Landing skid for one side of a 100 kg drone; two per aircraft, 120 a year. It also carries half of a slung load. Datum: middle of the hoop above it, y along the aircraft, z up in the skid's plane, which leans outward 14°.
- Legs: 35 mm round, on lines through (±328, 0) spreading 14° downward, from 122.5 mm down. Bolt, 5 mm, 13 mm below the joint.
- Brace fittings: bored 35.3 mm, 72 mm long, centred 422 mm down each leg, twelve 4 mm rivets each.
- Ground pads: bored 35 mm, 100 mm long, at y = ±345, z = -758.
- A rope, clamped at y = 0, runs to a hook 904 mm vertically below the datum and 231 mm inboard. Two skids share 740 N.
- Leads with 4 mm plugs enter 255 mm down each leg, on the outside; one leaves near the middle.
- Landing: 750 N a pad. Rain gets in.

If the skid ran straight between its pads, the rope would leave it at only 22° and pull with 980 N. An arch 208 mm high raises the clamp, so the rope hangs at 45° and pulls with 520 N. The middle stretch of the arch is straight, for the clamp.

Legs, feet and arch are one tube, 6061, 35 × 2 mm, bent in the softer T4 temper and then aged. All bends have 80 mm radius, so one tool makes them. The straight at each foot runs from y = 271 to 415, enough for a pad that covers 295 to 395.

A landing load of 750 N, 150 mm from the outer bend, gives 112 N·m and 69 MPa. Bolt, rivet and 6 mm lead holes are drilled in a jig. A 4 mm hole under the tube beside each pad lets water out.

The model, in build123d:

```python
"""Skid."""

import math
from build123d import *

LEG_D, LEG_WALL, LEG_BEND, SPLAY = 35, 2, 80, 14
GEAR_Y = 328
JOINT_AT, TEE_AT, FOOT_AT = 122, 422, 781  # down the leg
ARCH_RISE, ARCH_TOP, ARCH_ANGLE = 208, 105, 60
SKID_DRAIN_Y, SKID_DRAIN_D = 405, 4  # under the tube, beside each foot: the water that enters at the splices leaves here
LEG_SLEEVE_FLAT = 46
LEG_SLEEVE_BOLTS = 26
TEE_WALL = 4
TEE_ROWS = (-26, 0, 26)
TEE_BEARINGS = (88, 124)
RIVET_HOLE = 4.1
ANTENNA_AT = (305, 492)
LEG_WAY = 6
CLEAR = {3: 3.4, 4: 4.5, 5: 5.5, 6: 6.6}
DOWN = (Align.CENTER, Align.CENTER, Align.MAX)
X = Vector(1, 0, 0)
Y = Vector(0, 1, 0)


def sin(degrees):
    return math.sin(math.radians(degrees))


def cos(degrees):
    return math.cos(math.radians(degrees))


def tan(degrees):
    return math.tan(math.radians(degrees))


def polar(r, degrees):
    return r * cos(degrees), r * sin(degrees)


def facing(point, way):
    """A place at point whose z axis looks along way."""
    return Plane(origin=point, z_dir=way).location


def bore(places, d, depth):
    """Holes down the z axis of each place."""
    with Locations(*places):
        Cylinder(d / 2, depth, align=DOWN, mode=Mode.SUBTRACT)


def mirrored(points):
    return [(-u, v) for u, v in points] + points[::-1]


LEG = [Pos(0, s * GEAR_Y, 0) * Rot(s * SPLAY, 0, 0) for s in (-1, 1)]  # in a side's frame; z points up the leg
INWARD = Vector(-cos(SPLAY), 0, sin(SPLAY))  # the braces' direction in a side's frame
SKID_DROP = FOOT_AT * cos(SPLAY)


def tee_place(leg):
    """A tee's frame within a side: z up the leg, x toward the brace."""
    up = Plane(leg).z_dir
    return Plane(origin=(leg * Pos(0, 0, -TEE_AT)).position, x_dir=INWARD - up * INWARD.dot(up), z_dir=up).location


TEES = [tee_place(leg) for leg in LEG]
TEE_D = LEG_D + 2 * TEE_WALL
LEG_RIVETS = [facing((*polar(TEE_D / 2, s * a), z), (*polar(1, s * a), 0)) for z in TEE_ROWS for a in TEE_BEARINGS for s in (-1, 1)]
SLEEVE_BOLTS = [facing((0, LEG_SLEEVE_FLAT / 2, s * LEG_SLEEVE_BOLTS / 2), Y) for s in (1, -1)]
COAX_AT = ANTENNA_AT[0] - 50  # the antennas' leads go into the legs here


def down_leg(length):
    return GEAR_Y + length * sin(SPLAY), -length * cos(SPLAY)


SKID_PATH = mirrored([down_leg(JOINT_AT + 0.5), down_leg(FOOT_AT), (ARCH_TOP + ARCH_RISE / tan(ARCH_ANGLE), -SKID_DROP), (ARCH_TOP, ARCH_RISE - SKID_DROP)])
SKID_HOLES = [(leg * Pos(0, 0, -JOINT_AT) * SLEEVE_BOLTS[1], CLEAR[5], LEG_SLEEVE_FLAT) for leg in LEG]
SKID_HOLES += [(tee * rivet, RIVET_HOLE, TEE_WALL + 4) for tee in TEES for rivet in LEG_RIVETS]
SKID_WAYS = [leg * facing((LEG_D / 2 + 1, 0, -COAX_AT), X) for leg in LEG]
ARCH_WAY = Pos(0, -24, ARCH_RISE - SKID_DROP + LEG_D / 2)  # for the plug of the hook's lead
SKID_HOLES += [(way, LEG_WAY, 5) for way in (*SKID_WAYS, ARCH_WAY)]
SKID_HOLES += [(Pos(0, s * SKID_DRAIN_Y, -SKID_DROP) * Rot(0, 180 + SPLAY, 0) * Pos(0, 0, LEG_D / 2 + 1), SKID_DRAIN_D, 5) for s in (-1, 1)]
points = SKID_PATH
drilled = SKID_HOLES

with BuildPart() as tube:
    with BuildLine(Plane.YZ) as path:
        FilletPolyline(*points, radius=LEG_BEND)
    with BuildSketch(Plane(origin=path.wire() @ 0, z_dir=path.wire() % 0)):
        Circle(LEG_D / 2)
        Circle(LEG_D / 2 - LEG_WALL, mode=Mode.SUBTRACT)
    sweep(path=path.wire())
    for place, d, depth in drilled:
        bore([place], d, depth)

result = tube.part
```
